Please draw the rear half of the hood for an electric slope mower. It keeps rain and hay off the battery and charger, and must draw off rearward for service.

Heights are from the floor; lengths are from the outer face of the chassis rear wall. The front half ends 310.5 mm ahead of the wall. Its outside is 660 mm wide from 695 to 922 mm high, then slopes in to 500 mm wide at 978. The roof plate, 4 mm thick with its top at 978, ends 17 mm behind the wall and carries a foam strip 2.6 mm thick there.

M6 posts end 328 mm either side of the middle, 69 mm ahead of the wall and 721 high. Two more end 93 mm behind the wall, 220 mm either side and 800 high. A 12 mm switch shaft leaves rearward in a 16 mm grommet, 200 mm right of the middle and 869 high. Its handle, 52 mm wide, pulls out with the shaft before the cover comes off. The charger stands out 76 mm. Cooling air must escape downward. 40 a year.

The cover carries only itself and the odd push, so 2 mm aluminium 5052 will do. It folds well and one person can lift it off. At 40 a year laser cutting and a press brake need no tool.

One blank makes the rear, both sides, both sloping eaves and the rear slope, with five bends of 2 mm radius. The eaves and the rear slope meet at two short corner seams. The sides continue the front half's outline and stop 1 mm short of it.

The rear face stands 95 mm behind the wall. Its inside rests on the rear posts and leaves 17 mm to the charger. The rear slope's outer edge ends 3 mm behind the roof's edge. Its inner edge ends 1.8 mm behind it and squeezes the 2.6 mm foam there by 0.8 mm. The bottom stays open for the air.

Four 6.6 mm holes take the M6 screws, and one 16 mm hole takes the switch's grommet. The finish is powder coat.

CAD program (CadQuery, mm):

```python
"""Rear cover.

z is the height from the floor, +x is the rear and +y the right side; the outer face of the chassis rear wall lies at x = 285."""

import math
import cadquery as cq

HOOD_T, HOOD_HALF, HOOD_HEM, HOOD_EAVE, ROOF_Z, EAVE_HALF = 2, 330, 695, 922, 978, 250
HOOD_JOINT, HOOD_GAP, TAIL_X, TAIL_EAVE_X = -25, 1, 380, 305
COVER_SCREW_Z = 721
COVER_SCREW_X = 216
SHELF_Z = 845
ISOLATOR_Y = 200
CLEAR = {6: 6.6}

BEND_R = HOOD_T  # inside radius
OUTER_R = BEND_R + HOOD_T
RELIEF = HOOD_T / 2  # bends stop short of the corners where they meet
SEAM_GAP = 0.3  # on each side of a weld seam

x = HOOD_JOINT + HOOD_GAP / 2
rise, eave_run, tail_run = ROOF_Z - HOOD_EAVE, HOOD_HALF - EAVE_HALF, TAIL_X - TAIL_EAVE_X
eave_l, tail_l = math.hypot(eave_run, rise), math.hypot(tail_run, rise)
seam_l = math.hypot(eave_run, tail_run, rise)

# Angles between the sheets, and how far each flat stays back from its edges
eave_turn, tail_turn = math.atan2(eave_run, rise), math.atan2(tail_run, rise)
seam_turn = math.acos(eave_run * tail_run / (eave_l * tail_l))
eave_setback = OUTER_R * math.tan(eave_turn / 2)
tail_setback = OUTER_R * math.tan(tail_turn / 2)
seam_setback = HOOD_T * math.tan(seam_turn / 2) + SEAM_GAP


def bend(plane, origin, centre, turn, length, both=False):
    """Bent strip around centre, from the plane's x direction through turn."""

    def point(r, angle):
        return centre[0] + r * math.cos(angle), centre[1] + r * math.sin(angle)

    return (
        cq.Workplane(plane, origin=origin)
        .moveTo(*point(OUTER_R, 0))
        .threePointArc(point(OUTER_R, turn / 2), point(OUTER_R, turn))
        .lineTo(*point(BEND_R, turn))
        .threePointArc(point(BEND_R, turn / 2), point(BEND_R, 0))
        .close()
        .extrude(length, both=both)
    )


def make_rear_cover():
    bend_x, bend_y = TAIL_X - OUTER_R, HOOD_HALF - OUTER_R
    side_top, rear_top = HOOD_EAVE - eave_setback, HOOD_EAVE - tail_setback

    # Right side and its eave
    side = cq.Workplane("XY", origin=(x, HOOD_HALF - HOOD_T, HOOD_HEM)).box(
        bend_x - x, HOOD_T, side_top - HOOD_HEM, centered=False
    )

    def eave_end(v):
        return TAIL_X - (tail_run * v + seam_setback * seam_l) / eave_l

    eave = (
        cq.Workplane(cq.Plane((0, HOOD_HALF, HOOD_EAVE), (1, 0, 0), (0, -rise, -eave_run)))
        .polyline([(x, eave_setback), (eave_end(eave_setback), eave_setback), (eave_end(eave_l), eave_l), (x, eave_l)])
        .close()
        .extrude(HOOD_T)
    )
    eave_bend = bend("YZ", (x, 0, 0), (bend_y, side_top), eave_turn, bend_x - RELIEF - x)
    rear_bend = bend("XY", (0, 0, HOOD_HEM), (bend_x, bend_y), math.pi / 2, side_top - RELIEF - HOOD_HEM)
    right = side.union(eave_bend).union(eave).union(rear_bend)

    # Rear wall and the slope above it
    rear = cq.Workplane("XY", origin=(TAIL_X - HOOD_T, -bend_y, HOOD_HEM)).box(
        HOOD_T, 2 * bend_y, rear_top - HOOD_HEM, centered=False
    )

    def tail_half(v):
        return HOOD_HALF - (eave_run * v + seam_setback * seam_l) / tail_l

    low, high = tail_half(tail_setback), tail_half(tail_l)
    tail = (
        cq.Workplane(cq.Plane((TAIL_X, 0, HOOD_EAVE), (0, -1, 0), (-rise, 0, -tail_run)))
        .polyline([(-low, tail_setback), (low, tail_setback), (high, tail_l), (-high, tail_l)])
        .close()
        .extrude(HOOD_T)
    )
    tail_bend = bend("XZ", (0, 0, 0), (bend_x, rear_top), tail_turn, bend_y - RELIEF, both=True)

    cover = rear.union(tail_bend).union(tail).union(right).union(right.mirror("XZ"))

    # Cover screws
    side_holes = (
        cq.Workplane("XZ", origin=(COVER_SCREW_X, 0, COVER_SCREW_Z))
        .circle(CLEAR[6] / 2)
        .extrude(HOOD_HALF + 1, both=True)
    )
    rear_holes = (
        cq.Workplane("YZ", origin=(TAIL_X - HOOD_T - 1, 0, 0))
        .pushPoints([(-220, 800), (220, 800)])
        .circle(CLEAR[6] / 2)
        .extrude(HOOD_T + 2)
    )
    # the isolator is turned from outside
    key_way = (
        cq.Workplane("YZ", origin=(TAIL_X - HOOD_T - 1, ISOLATOR_Y, SHELF_Z + 24))
        .circle(16 / 2)
        .extrude(HOOD_T + 2)
    )
    return cover.cut(side_holes).cut(rear_holes).cut(key_way)


result = make_rear_cover()
```
